A leg unit of about 0.7 kg hangs from a hiker's belt by this piece, which must also stand a snatch of 100 N. Heights are from the knee axis. Its lower end lies under an arm 22 to 24 mm wide that ends at 134 mm. A plate 19 mm wide, from 76 to 110 mm, squeezes it there with four M2 screws, 6 mm each side of the middle at 84 and 104 mm. From 134.5 to 366 mm a 30 mm wide sleeve is sewn along both its edges, over a flat cable. A 20 mm strap is sewn on over the last 24 mm below its top, at 386 mm. It gets wet, muddy and folded daily; the yearly need is 10,000.

It has to fold with the thigh and take stitches, so it is 1 mm webbing. One die cuts outline and holes together, which keeps the four holes true to the clamp's screws. The webbing is polyester and the die is hot, so that it melts the cut edges and the holes' rims; cut cold, they would fray.

The upper part is 30 mm wide, to match the sleeve sewn on its edges. Below 134.5 mm it narrows over 8 mm to 22 mm, about the width of the arm above it. That still leaves 1.5 mm outside the clamp plate on each side.

The holes are 3 mm for 2 mm screws, so webbing that has shifted a little still goes on. The weakest section runs through a pair of holes: 22 - 2 × 3 = 16 mm. A snatch of 100 N puts 100 / (16 × 1) = 6 MPa there, even before friction under the plate takes its share.

The model, in build123d:

```python
"""Suspender. Its narrowed end is clamped under the arm."""

from build123d import *

THIGH_STUB = [(-6, 52, 20, 52, 9.6), (-7, 66, 17, 66, 9.6), (-9, 80, 14, 80, 9.2), (-10, 100, 12, 100, 8.4), (-11, 118, 11, 118, 7.6), (-12, 134, 12, 134, 7)]
CLAMP_SCREWS = [(-6, 84), (6, 84), (-6, 104), (6, 104)]
CLAMP_W = 19
CLAMP_FROM = 76
WEBBING = 1
SUSPENDER_W = 30
SUSPENDER_TO = 386
SLEEVE_FROM = THIGH_STUB[-1][1] + 0.5
SUSPENDER_EDGE = [(CLAMP_W / 2 + 1.5, CLAMP_FROM), (CLAMP_W / 2 + 1.5, SLEEVE_FROM - 8), (SUSPENDER_W / 2, SLEEVE_FROM), (SUSPENDER_W / 2, SUSPENDER_TO)]
SUSPENDER_OUTLINE = SUSPENDER_EDGE + [(-x, y) for x, y in SUSPENDER_EDGE[::-1]]
CLAMP_HOLE_D = 3

with BuildPart() as suspender:
    with BuildSketch():
        Polygon(*SUSPENDER_OUTLINE, align=None)
        with Locations(*CLAMP_SCREWS):
            Circle(CLAMP_HOLE_D / 2, mode=Mode.SUBTRACT)
    extrude(amount=WEBBING)

result = suspender.part
```
